- One of four wheels under a rolling stool for hard floors; 12,000 a year.
- Axle: steel, 5.7 mm across, 22.5 mm above the floor.
- Fork: cheeks 19.44 mm apart inside. The nearest edge of its top is 26.3 mm from the axle's centre.
- Load: 560 N, rolling at walking pace and often standing still for hours.
- Must run without oil, leave no marks and stand damp cleaning.

PA6 runs dry on a steel axle, does not rust and can be moulded in one piece, bearing included. The axle's height makes the wheel 45 mm across, which passes the fork's top by nearly 4 mm.

A solid nylon disc would sink and void as it cooled, so the wheel is cored from both sides to nearly even walls: a 3.4 mm rim, a 3 mm web and a 3 mm wall round the bore. The mould parts at the middle of the rim. Every wall drafts away from there, and the rim's outside falls by 0.25 mm to each edge.

The rim is 17 mm wide and the hub 18.6 mm, so only the hub can rub the fork, with 0.42 mm to spare on each side. The bore widens from 6.0 mm at the middle to 6.2 mm at its ends, so a new wheel bears on the axle only near the middle. Over half the length, bore pressure is 560/(5.7 × 9.3) ≈ 11 MPa, with a higher peak; it falls to 560/(5.7 × 18.6) ≈ 5 MPa only once the bore has worn in from end to end. Damp PA6 yields at some 40 MPa, so the bore should bed in rather than crack. The play that this adds is to be tested. Flat spots after long standing are to be tested.

Bare nylon would mark the softer hard floors. It would stand on the ridge that the draft leaves at its middle, a patch of roughly 6 × 3 mm: 560/(6 × 3) ≈ 31 MPa, enough to dent wood or vinyl. So the wheel has a soft tread: 3 mm of non-marking polyurethane moulded over the rim, level across its width. The nylon under it is 39 mm across and the rim's inside 32.2 mm, so the wheel stays 45 mm. The tread's own mould parts at one edge, so no ridge returns.

At 85 Shore A the tread gives by some 0.4 mm, which makes a patch of about 8.5 × 14 mm: 560/(8.5 × 14) ≈ 4.7 MPa. Vinyl flooring is tested for lasting dents at about 5 MPa. The middle of the patch takes more than the mean, so soft vinyl is still to be tested under a wheel that stands for hours. The polyurethane is a polyether grade, since damp breaks down the polyester ones. A rib round the middle of the rim, 1 mm high, keeps the tread from being pushed off sideways as the caster swings; 2 mm of tread remain over it.

CAD program (CadQuery, mm):

```python
"""Wheel."""

import cadquery as cq

wheel_d = 45
wheel_w = 17
wheel_rim = 3.4  # cored out to an even wall
tread_t, rib_h, rib_w = 3, 1, 3  # soft polyurethane, moulded over a rib that holds it sideways
wheel_web, nave_d, nave_w = 3, 12, 18.6
axle_d = 6


def rounded(*corners):
    """A flat outline through corners (x, y) or (x, y, radius)."""
    points = [c[:2] for c in corners]
    outline = cq.Sketch().polygon(points + points[:1])
    for x, y, radius in (c for c in corners if len(c) == 3):
        outline.reset().vertices(cq.selectors.NearestToPointSelector((x, y, 0))).fillet(radius)
    return outline.reset()


r, draft = wheel_d / 2, 0.25
core_r = r - tread_t
rim = core_r - wheel_rim
# where the tread meets the nylon, from the edge to the middle
seam = [(core_r - draft, wheel_w / 2), (core_r, rib_w / 2), (core_r + rib_h - draft, rib_w / 2, 0.3), (core_r + rib_h, 0)]
core = (
    cq.Workplane("XZ")
    .placeSketch(
        rounded((axle_d / 2, 0), *reversed(seam), (rim + draft, wheel_w / 2, 0.8), (rim, wheel_web / 2, 1),
                (nave_d / 2 + draft, wheel_web / 2, 1), (nave_d / 2, nave_w / 2, 0.5), (axle_d / 2 + 0.1, nave_w / 2))
    )
    .revolve(360, (0, 0, 0), (0, 1, 0))
    .mirror("XY", union=True)
)

# drawn 1 mm into the nylon, so that the two fuse; the tread itself ends at the seam
tread = (
    cq.Workplane("XZ")
    .placeSketch(rounded((r, 0), (r, wheel_w / 2, 1.5), (core_r - 1, wheel_w / 2), (core_r - 1, 0)))
    .revolve(360, (0, 0, 0), (0, 1, 0))
    .mirror("XY", union=True)
)

# one solid, as the tread is moulded on; core is the nylon alone
result = core.union(tread)
```
